- Three of these hang a clamp ring, with an echo sounder transducer in it, under the instrument plate of a survey boat. The beam must point straight down.
- Datum: the plate's underside, z = 0, and the transducer's axis.
- Plate: 3 mm thick, with M5 clearance holes on a radius of 44 mm, 120° apart.
- Clamp ring: top face at z = -90, 10 mm thick, 104 mm across, with holes on the same radius.
- The transducer is 70 mm across, weighs 0.6 kg, and stands up through the ring.
- Constant spray; the lower end is often under water.
- 300 a year.

Length is what matters. The three posts span a triangle 66 mm high, so 0.1 mm between their lengths tilts the beam by 0.09°. They are therefore faced to 90 mm on the lathe, and not just sawn.

Strength hardly counts: 0.6 kg is about 2 N a post. The diameter comes from the thread and the room. Bar of 3/8 inch (9.525 mm) leaves 2.3 mm of wall round an M5 thread, and on its 44 mm radius it clears the transducer by 4.2 mm and stays within the ring's edge.

Each end has a blind M5 thread 12 mm deep. That takes a screw through the 3 mm plate above and a longer one through the 10 mm ring below. The posts are plain cylinders, alike at both ends, so they cannot be fitted the wrong way up.

6061-T6 turns cleanly, and anodising protects it in the wet.

CAD program (CadQuery, mm):

```python
"""Clamp post, drawn on its own axis: z = 0 is its lower end, on the clamp ring, and the plate's underside is at z = 90."""

import math
import cadquery as cq


def tan(degrees):
    return math.tan(math.radians(degrees))


WELL_FLOOR_Z = 190
CLAMP_T = 10
CLAMP_Z = 90
POST_D = 9.525
POST_L = WELL_FLOOR_Z - CLAMP_Z - CLAMP_T


def drilled(d, depth):
    """A drilled hole from z = 0 down, with the drill's point."""
    return (
        cq.Workplane("XZ")
        .polyline([(0, 0), (0, -depth - d / 2 / tan(59)), (d / 2, -depth), (d / 2, 0)])
        .close()
        .revolve(360, (0, 0), (0, 1))
    )


PITCH = {3: 0.5, 4: 0.7, 5: 0.8, 6: 1, 8: 1.25, 10: 1.5}
TAP_DRILL = {3: 2.5, 4: 3.3, 5: 4.2, 6: 5, 8: 6.8, 10: 8.5}


def tapped(d, depth):
    """A blind tapped hole from z = 0 down, drilled three pitches deeper."""
    thread = cq.Workplane("XY").circle(d / 2).extrude(-depth)
    return drilled(TAP_DRILL[d], depth + 3 * PITCH[d]).union(thread)


POST_TAP = 12

hole = tapped(5, POST_TAP)

post = (
    cq.Workplane("XY")
    .circle(POST_D / 2)
    .extrude(POST_L)
    .cut(hole.translate((0, 0, POST_L)))
    .cut(hole.rotate((0, 0, 0), (1, 0, 0), 180))
)

result = post
```
